Design the half of a robot's left shank that faces the other leg. It closes the outer half, which hangs on the knee, into one beam.

From the knee axis, x runs down, y back and z inward from the joint plane between the halves.
- The thigh's barrel, 99 mm across, turns about the knee axis and occupies your whole depth there.
- You hold the upper ankle drive at (89, -6), output face at z = 22: spigot 42, four M3 and two 3 mm dowels on a 52 circle, the dowels in line with x and the screws 45 degrees from them. It reacts 25 N m.
- The lower drive, 58 across at (159, -15.5), comes through from the other half to z = 34.5.
- Ankle pin at x = 300: a 10 mm bush, its flange seated at z = 13.65, load 0.9 kN.
- The outer half has 5 mm m6 dowels at (199, -27) and (251, -6), and M4 threads at (129, -43), (129, 15), (212, -13) and (264, -4).
- A calf cover needs M3 at (124, -24) and (236, -9).

Yearly need: 5,000.

Two trays screwed rim to rim make a closed box, which resists twist far better than one open channel. Mine is 21 mm deep with 4 mm walls, die-cast in A380 and then machined at the drive seat, the fork and the holes.

It begins 51 mm below the knee axis, with a round end that clears the turning barrel by about 1.7 mm. From there it tapers to the fork.

The floor is cast 3.8 mm thick and faced to 3.5 where the upper drive sits. The lower drive passes through a 59 mm hole. At the ankle the cheek thickens to 7.35 mm to give the bush its length; 900 N over 10 x 6.5 mm presses the seat with 14 MPa.

The dowel holes are reamed to 5.02 mm, since the dowels are pressed into the other half and this one has to slide on. The dowels are up to 0.012 mm over size themselves, so about 0.01 mm of play is left. The four M4 screws pass through 8 mm posts, so tightening them doesn't bow the floor.

The model, in CadQuery:

```python
"""Left inner shank frame. Here z runs outward from the joint plane, against the brief's, so the part lies from z = 0 to -21."""

import math
import cadquery as cq

DRAFT = 1.5
LEAN = math.tan(math.radians(DRAFT))
STEP_DRAFT = 3  # of a notch's edges, along which cavity and core shut on each other
STEP_LEAN = math.tan(math.radians(STEP_DRAFT))
STOCK = 0.3  # machining stock on die castings
LEAD_IN = 0.4
SLIP = 0.02  # by how much a hole that slides over a dowel exceeds the dowel's nominal size
CLEAR = {3: 3.4, 4: 4.5}
SHANK = 300

# The medium drive that this half holds
DRIVE_D, PLATE, SPIGOT_D = 58, 3.5, 42
MOUNT_CIRCLE, MOUNT_SCREW, MOUNT_COUNT = 52, 3, 4
TORQUE_DOWEL_D = 3

FRAME_DOWEL = (5, 12)
WALL = 4
SHIN_HALF, FORK_HALF, FORK_DEPTH = 21, 13.65, 24
ANKLE_DRIVES = [(89, -6), (159, -15.5)]
SHIN_OUTLINE = [(*ANKLE_DRIVES[0], 38), (*ANKLE_DRIVES[1], 36), (SHANK, 0, 11), (235, 213, -200)]
SHANK_BOSSES = [(129, -43), (129, 15), (212, -13), (264, -4)]
SHANK_DOWELS = [(199, -27), (251, -6)]
CALF_SCREWS = [(124, -24), (236, -9)]
CALF_SCREW_D = 3
BUSH_D = 10
FACING = 3  # room that the cutters clear over a seat


def turned(points):
    """A solid of revolution about z; its points are (radius, z)."""
    return cq.Workplane("XZ").polyline(points).close().revolve(360, (0, 0), (0, 1))


def belt(discs, inset=0.0):
    """The outline of a belt round discs, as a closed wire."""
    centres, radii = [(x, y) for x, y, _ in discs], [r - inset for _, _, r in discs]
    normals = []
    for k in range(len(discs)):
        dx, dy = centres[k][0] - centres[k - 1][0], centres[k][1] - centres[k - 1][1]
        normals.append(math.atan2(dy, dx) - math.acos((radii[k - 1] - radii[k]) / math.hypot(dx, dy)))

    def spot(k, angle):
        return centres[k][0] + radii[k] * math.cos(angle), centres[k][1] + radii[k] * math.sin(angle)

    outline = cq.Workplane("XY").moveTo(*spot(-1, normals[0]))
    for k, (enter, leave) in enumerate(zip(normals, normals[1:] + normals[:1])):
        sweep_angle = (leave - enter) % math.copysign(math.tau, radii[k])
        outline = outline.lineTo(*spot(k, enter)).threePointArc(spot(k, enter + sweep_angle / 2), spot(k, leave))
    return outline.close()


def puck(discs, z0, z1, edge=0.0, inset=0.0, draft=DRAFT):
    """An outline drawn from z0 to z1 with draft; its far edge is rounded."""
    part = belt(discs, inset).extrude(abs(z1 - z0), taper=draft)
    if edge:
        part = part.faces(">Z").edges().fillet(edge)
    if z1 < z0:
        part = part.mirror("XY")
    return part.translate((0, 0, z0))


def oblong(x0, x1, y0, y1, r):
    return [(x0 + r, y0 + r, r), (x1 - r, y0 + r, r), (x1 - r, y1 - r, r), (x0 + r, y1 - r, r)]


def peg(x, y, d, z0, z1):
    """A round boss or core pin: d across at its tip z0, widening with draft to z1."""
    height = abs(z1 - z0)
    return cq.Solid.makeCone(d / 2, d / 2 + LEAN * height, height, cq.Vector(x, y, z0), cq.Vector(0, 0, z1 - z0))


def seat_cutter(thick, bore, face_d):
    """Faces a seat at z = 0 and bores through the plate below it."""
    r = bore / 2
    return turned([(0, FACING), (face_d / 2, FACING), (face_d / 2, 0), (r + 0.3, 0), (r, -0.3),
                   (r, -thick - 1.6), (0, -thick - 1.6)])


held, passing = ANKLE_DRIVES
top, roof = -SHIN_HALF, -(SHIN_HALF - PLATE - STOCK)
cheek = -(FORK_HALF - STOCK)
fork = oblong(SHANK - FORK_DEPTH, SHANK + 30, -40, 40, 5)

# The room inside the tray, with the fork's cheek and the bosses left standing
room = puck(SHIN_OUTLINE, 1, roof, 1, WALL).cut(puck(fork, -30, cheek, inset=-2))
for x, y in SHANK_BOSSES + SHANK_DOWELS:
    room = room.cut(cq.Workplane(obj=peg(x, y, 8, 2, -40)))
room = room.union(puck(fork, 1, cheek, inset=(LEAN - STEP_LEAN) * abs(cheek - 1), draft=STEP_DRAFT))

# The casting, with a cored bore for the held drive and an opening for the passing one
body = (
    puck(SHIN_OUTLINE, 0, top, 2)
    .cut(cq.Workplane(obj=peg(*held, SPIGOT_D - 2, roof, top - 1)))
    .cut(cq.Workplane(obj=peg(*passing, DRIVE_D + 1, roof, top - 1)))
    .cut(room)
)

# Machined seats of the drive and of the bush
body = body.cut(seat_cutter(PLATE, SPIGOT_D, DRIVE_D + 1).translate((*held, top + PLATE)))
body = body.cut(seat_cutter(SHIN_HALF - FORK_HALF, BUSH_D, 30).translate((SHANK, 0, -FORK_HALF)))

# Reamed for one half of each frame dowel
dowel_r, dowel_depth = (FRAME_DOWEL[0] + SLIP) / 2, FRAME_DOWEL[1] / 2 + 1.5
sink_r = (FRAME_DOWEL[0] + LEAD_IN) / 2
dowel_hole = turned([(0, 0), (sink_r, 0), (dowel_r, dowel_r - sink_r), (dowel_r, -dowel_depth),
                     (0, -dowel_depth - dowel_r / math.tan(math.radians(59)))]).val()
body = body.copyWorkplane(cq.Workplane("XY")).pushPoints(SHANK_DOWELS).cutEach(lambda loc: dowel_hole.moved(loc), True)

# Through holes: frame screws, calf screws and the drive's torque dowels
body = body.copyWorkplane(cq.Workplane("XY")).pushPoints(SHANK_BOSSES).hole(CLEAR[4])
body = body.copyWorkplane(cq.Workplane("XY")).pushPoints(CALF_SCREWS).hole(CALF_SCREW_D)
body = (
    body.copyWorkplane(cq.Workplane("XY"))
    .pushPoints([(held[0] - MOUNT_CIRCLE / 2, held[1]), (held[0] + MOUNT_CIRCLE / 2, held[1])])
    .hole(TORQUE_DOWEL_D + SLIP)
)

# The drive's mounting screws, countersunk from outside
result = (
    body.faces("<Z").workplane(origin=(*held, top))
    .polarArray(MOUNT_CIRCLE / 2, 180 / MOUNT_COUNT, 360, MOUNT_COUNT)
    .cskHole(CLEAR[MOUNT_SCREW], 2.24 * MOUNT_SCREW, 90)
)
```
